On our robot's shoulder, two iron hubs turn on one axis, each driven from its own side. A bearing between them lets both reducers share a tilting load. Design the pin that carries that bearing.

Datum is the inner face of the crank's hub. That hub has a 50 mm H7 bore, 69 mm long from this face to the reducer behind it, with a 1 mm chamfer at its mouth. The other hub's face is 6 mm away. It holds a sealed spherical roller bearing, 55 x 100 x 31 mm, flush with that face, whose outer ring floats along the axis. So the pin has to locate the inner ring.

With the arm at full reach the bearing carries 50 kN across the axis. The hubs swing back and forth against each other by up to 130° and never spin. Once the reducers are in, nobody can get at the pin. One per robot, 200 a year.

Nobody can retighten this pin, so it has no screw or clip: the shank is a press fit. It is 50.08 mm across in the 50 mm bore and 65 mm long, which stops 4 mm short of the reducer.

A collar, 63 mm across and 6 mm long, bridges the gap between the hubs. One side stops the pin against the crank's face, the other locates the inner ring. The bearing seat is 55.02 mm across, a tight fit, and exactly 31 mm long.

The load acts 6 + 15.5 = 21.5 mm from the crank's face. Bending is 50,000 × 21.5 = 1.08 × 10⁶ N mm, and a 50 mm shank has 12,270 mm³, so the stress is 88 MPa. A sharp corner where the collar meets the shank would about triple that, to 264 MPa. Quenched and tempered 42CrMo4 of this size stands some 330 MPa in full reversal, so the margin would be only 1.25, too thin for a pin that nobody can get at. So this corner has a 0.9 mm radius. It ends 51.88 mm across, inside the 52 mm mouth of the bore's chamfer, so the collar still sits flat on the crank; a full 1 mm would touch. The factor is then about 2.5, the stress 220 MPa and the margin 1.5.

It is turned, with both fits ground. A 1 mm chamfer at each end starts the bearing and the press fit.

CAD program (OpenSCAD, mm):

```openscad
// Support pin. z = 0 on the crank's face; the shank points to +z. Through it the crank's reducer shares the tilting load on the other hub's.

$fn = 96;

LEAD_IN = 1;
FILLET = 0.9;                              // radius where the collar meets the shank; clears the chamfer of the crank's bore
SEAT = 0.02;                               // oversize of bearing journals (m6)
PRESS = 0.08;                              // and of pressed shanks
SUPPORT = [55, 100, 31];                   // sealed spherical roller bearing 2211
SUPPORT_SHANK = [50, 65];
LOWER_HUB_W = 20;
CRANK_HUB_W = 26;

shank = SUPPORT_SHANK[0] / 2 + PRESS / 2;
seat = SUPPORT[0] / 2 + SEAT / 2;
gap = CRANK_HUB_W - LOWER_HUB_W;

// The half section of the pin about z, from points of radius and height.
module half_section() {
    polygon(concat(
        [
            [0, -gap - SUPPORT[2]],
            [seat - LEAD_IN, -gap - SUPPORT[2]],
            [seat, -gap - SUPPORT[2] + LEAD_IN],
            [seat, -gap],
            [seat + 4, -gap],
            [seat + 4, 0]
        ],
        [for (a = [270 : -7.5 : 180]) [shank + FILLET + FILLET * cos(a), FILLET + FILLET * sin(a)]],
        [
            [shank, SUPPORT_SHANK[1] - LEAD_IN],
            [shank - LEAD_IN, SUPPORT_SHANK[1]],
            [0, SUPPORT_SHANK[1]]
        ]
    ));
}

rotate_extrude() half_section();
```
